Each of the two buttons on a hand blender moves 1.6 mm, but the switch behind it moves only 1 mm (a microswitch, 1.5 N) or 0.25 mm (a tactile switch, 1.6 N). One common part, 300,000 a year, must sit in the button's stem, work either switch and take up the difference without harming it. The stem has a blind 5.4 mm bore whose floor is 9.5 mm from the switch's key at rest; a spring of 5.2 mm outside and 4.2 mm inside shares the bore and pushes toward its floor, and the way to the switch leads through a 4.1 mm hole.

A rigid pin would crush the switch at the end of the stroke, so the pin itself is the spring: silicone of about 80 Shore, compression moulded and parted at its head.

It is 9.3 mm long, which leaves 0.2 mm to the switch's key, so the switch is free at rest. At full stroke the microswitch leaves 0.4 mm for the pin to absorb and the tactile switch 1.15 mm. The second case is 12 % of the length, by estimate about 10 N, still to be tested.

The pin is about 3.4 mm thick, which clears both the spring's inside and the 4.1 mm hole. A head 1 mm thick and 5.5 mm wide is a light press in the 5.4 mm bore. The button's spring bears on its underside and keeps it seated. The tip is rounded by 0.4 mm.

The part in CadQuery (millimetres):

```python
"""Key cushion."""

import cadquery as cq

STEM_BORE = 5.4
CUSHION_D, CUSHION_L, CUSHION_HEAD = 3.4, 9.3, 1

r, head, neck = CUSHION_D / 2, STEM_BORE / 2 + 0.05, CUSHION_L - CUSHION_HEAD

result = (
    cq.Workplane("XZ")
    .polyline(
        [
            (0, 0),
            (r - 0.05, 0),
            (r + 0.05, neck),
            (head, neck),
            (head, CUSHION_L),
            (0, CUSHION_L),
        ]
    )
    .close()
    .revolve(360, (0, 0, 0), (0, 1, 0))
    .faces("<Z")
    .edges()
    .fillet(0.4)
)
```
